At the tail of a quadcopter one part holds the video antenna, the battery wires and the rear ends of two side covers. From the motors' midpoint (x left, y rearward, z up from the lower deck, mm) it fits two 3.5 posts, 24 tall, at (±8.8, 42). The 3 g antenna has a 3 stem, emerges at (0, 49.6, 13.5) leaning back 13 degrees, and trails a lead with a 2 x 2 plug that must pass into the body; it can load the part with 5 N in a landing. The covers end at y = 29 in upright skins 1.2 thick, from x = 9.1 to 10.3 on each side, and two 2.2 battery wires cross near (-6, 34.2) and need an anchor for a 2.5 tie. Rear propellers sweep in to x = 15.3; no soft plastics; 300 a year.

Everything hangs from the two posts, so I start with a 6 mm sleeve on each and join them by a leaning block 6.5 mm thick. It is one PETG print, standing on its sleeves, with support under the block and the bar.

The antenna's stem sits 12 mm deep: 5 mm in the block and 7 mm in a raised socket. Stem and posts are gripped by crush ribs, because rigid plastic can't stretch over them, and all pull off by hand. Below the stem a 2.4 mm square hole passes the lead's 2 mm plug.

Thin wings run forward from the sleeves to x = 11.8 at most, clear of the propellers. Each ends in a 6 mm high fork whose two ribs pinch a cover's skin. A bar 2 mm thick joins the wings. Its waist is 4.4 mm wide, the width of the two wires, so the tie can't slide along and a pull on the battery ends there.

The part in build123d (millimetres):

```python
"""Tail mount."""

import math
from build123d import *

DECK_Z = 12
STANDOFF_D = 3.5
STANDOFF_L = 24
FRONT_POST, REAR_POST = (10.3, -28.8), (8.8, 42)
POSTS = [(side * x, y) for x, y in (FRONT_POST, REAR_POST) for side in (-1, 1)]
SLEEVE_D, SLEEVE_H, SKIN = 6, STANDOFF_L, 1.2
RIBS, RIB_W, RIB_PLAY, RIB_CRUSH, LEAD_IN = 3, 0.9, 0.3, 0.04, 0.3  # a bore grips by crush ribs: count, width, room between them, their bite, and its chamfer
COVER_TUCK_X = 10.3
COVER_END_Y = 29
WING_Y, WING_H = 26.5, 18.5
FORK_H, FORK_PLAY, FORK_RIB_Y, FORK_RIB_D = 6, 0.3, 27.8, 1.2  # a fork inside each wing pinches the tail of a cover between two ribs
BAR_Y, BAR_W, BAR_T, TIE_X = 34.2, 5.4, 2, -6  # a bar joins the wings, and the battery lead is tied down on its waist
MAST_LEAN, MAST_FOOT = 13, (49.6, 25.5)  # y, z where the video antenna leaves the tail; this z counts from the ground, DECK_Z below the lower deck, and the part is drawn from the deck
TAIL_HALF = [(0, -7, 0), (11.6, -7, 0), (11.4, 11.5, 3), (0, 11.5, 0)]
TAIL_ROUND, TAIL_STEP, TAIL_STEP_H = 1.2, (20, 13), 1.4  # rounded edges, and the raised plate under the socket
TAIL_T, SOCKET_D, SOCKET_H, STEM_DEPTH, COAX_HOLE = 6.5, 7, 7, 5, 2.4  # the hole under the stem is square, and passes the lead's standard U.FL plug, 2 x 2
STEM_D = 3
POWER_D = 2.2  # 18 AWG silicone wire
TIE_W = 2.5
TIE_T = 1
LOW = (Align.CENTER, Align.CENTER, Align.MIN)
HIGH = (Align.CENTER, Align.CENTER, Align.MAX)


def outline(corners):
    """A face from corners (x, y, radius)."""
    points, bends = [Vector(c[:2]) for c in corners], []
    for before, point, after, (_, _, radius) in zip(points[-1:] + points, points, points[1:] + points[:1], corners):
        back, on = (before - point).normalized(), (after - point).normalized()
        half = math.radians(back.get_angle(on)) / 2
        bends.append([point + back * (radius / math.tan(half)), point + (back + on).normalized() * (radius / math.sin(half) - radius), point + on * (radius / math.tan(half))] if radius else [point])
    arcs = [Edge.make_three_point_arc(*bend) for bend in bends if len(bend) == 3]
    face = Face(Wire([*arcs, *[Edge.make_line(a[-1], b[0]) for a, b in zip(bends, bends[1:] + bends[:1])]]))
    return face if face.normal_at().Z > 0 else -face


def both_sides(half):
    return [*half, *[(-x, y, r) for x, y, r in reversed(half) if x]]


def turned(profile):
    """A solid of revolution about Z from corners (radius, z)."""
    with BuildPart(mode=Mode.PRIVATE) as solid:
        with BuildSketch(Plane.XZ) as section:
            Polygon(*profile, align=None)
        revolve(section.sketch, Axis.Z)
    return solid.part


def ribbed_bore(d, low, high):
    """A bore along Z that grips a rod of diameter d by its crush ribs, with a lead-in at each end."""
    r, crest = d / 2 + RIB_PLAY, d / 2 - RIB_CRUSH
    with BuildPart(mode=Mode.PRIVATE) as bore:
        with BuildSketch(Plane.XY.offset(low)) as section:
            Circle(r)
            with PolarLocations(r, RIBS):
                Rectangle(r, RIB_W, mode=Mode.SUBTRACT)
            Circle(crest)
        extrude(section.sketch, amount=high - low)
        for end, way in ((low, 1), (high, -1)):
            add(turned([(0, end), (r + LEAD_IN, end), (crest - LEAD_IN, end + way * 3 * LEAD_IN), (0, end + way * 3 * LEAD_IN)][::way]))
    return bore.part


def mast(z0=0):
    """On top of the tail, with Z along the video antenna."""
    return Location((0, MAST_FOOT[0], MAST_FOOT[1] - z0), (-MAST_LEAN, 0, 0))


posts, wing_x = POSTS[2:], REAR_POST[0] + SLEEVE_D / 2
sleeve_bore, stem_bore = ribbed_bore(STANDOFF_D, 0, SLEEVE_H), ribbed_bore(STEM_D, -STEM_DEPTH, SOCKET_H)
prong, root = COVER_TUCK_X - SKIN - FORK_PLAY, COVER_END_Y + 2 * FORK_PLAY
fork = [(prong, WING_Y), (prong, root), (wing_x - SKIN / 2, root), (wing_x - SKIN / 2, root + SKIN), (prong - SKIN, root + SKIN), (prong - SKIN, WING_Y)]
r, front, rear = FORK_RIB_D / 2, BAR_Y - BAR_W / 2, BAR_Y + BAR_W / 2
rib = turned([(0, 0), (r / 3, 0), (r, 1), (r, FORK_H - 1), (r / 3, FORK_H), (0, FORK_H)])
with BuildPart() as mount:
    with BuildSketch(Plane(mast(DECK_Z))):
        add(outline(both_sides(TAIL_HALF)))
    extrude(amount=-TAIL_T)
    fillet([edge for face in mount.faces().filter_by(Plane(mast())) for edge in face.edges().sort_by(Axis.Y)[1:]], TAIL_ROUND)
    with BuildSketch(Plane(mast(DECK_Z))):
        RectangleRounded(*TAIL_STEP, 1.5)
    extrude(amount=TAIL_STEP_H)
    for side in (-1, 1):
        with BuildSketch(Plane.YZ.offset(side * (wing_x - SKIN / 2 - 0.01))):
            Polygon((WING_Y, 0), (REAR_POST[1], 0), (REAR_POST[1], SLEEVE_H), (REAR_POST[1] - 3, SLEEVE_H), (REAR_POST[1] - 4, WING_H), (WING_Y, WING_H), align=None)
        extrude(amount=SKIN / 2, both=True)
        with BuildSketch():
            Polygon(*[(side * x, y) for x, y in fork][::side], align=None)
        extrude(amount=FORK_H)
        with Locations(*[(side * x, FORK_RIB_Y) for x in (COVER_TUCK_X - SKIN + RIB_CRUSH - r, COVER_TUCK_X - RIB_CRUSH + r)]):
            add(rib)
    with BuildSketch(Plane.XY.offset(WING_H)):
        add(outline(both_sides([(0, front, 0), (wing_x - SKIN / 2, front, 0), (wing_x - SKIN / 2, REAR_POST[1], 0), (REAR_POST[0], REAR_POST[1], 0), (REAR_POST[0], rear, 0), (0, rear, 0)])))
        with Locations(*[(TIE_X, BAR_Y + way * (POWER_D + TIE_T / 2)) for way in (-1, 1)]):
            Rectangle(TIE_W + 2 * FORK_PLAY, TIE_T, mode=Mode.SUBTRACT)  # the waist for the tie
    extrude(amount=-BAR_T)
    with Locations(*posts):
        Cylinder(SLEEVE_D / 2, SLEEVE_H, align=LOW)
        add(sleeve_bore, mode=Mode.SUBTRACT)
    with Locations(mast(DECK_Z)):
        Cylinder(SOCKET_D / 2, SOCKET_H, align=LOW)
        add(stem_bore, mode=Mode.SUBTRACT)
        Box(COAX_HOLE, COAX_HOLE, TAIL_T, align=HIGH, mode=Mode.SUBTRACT)

result = mount.part
```
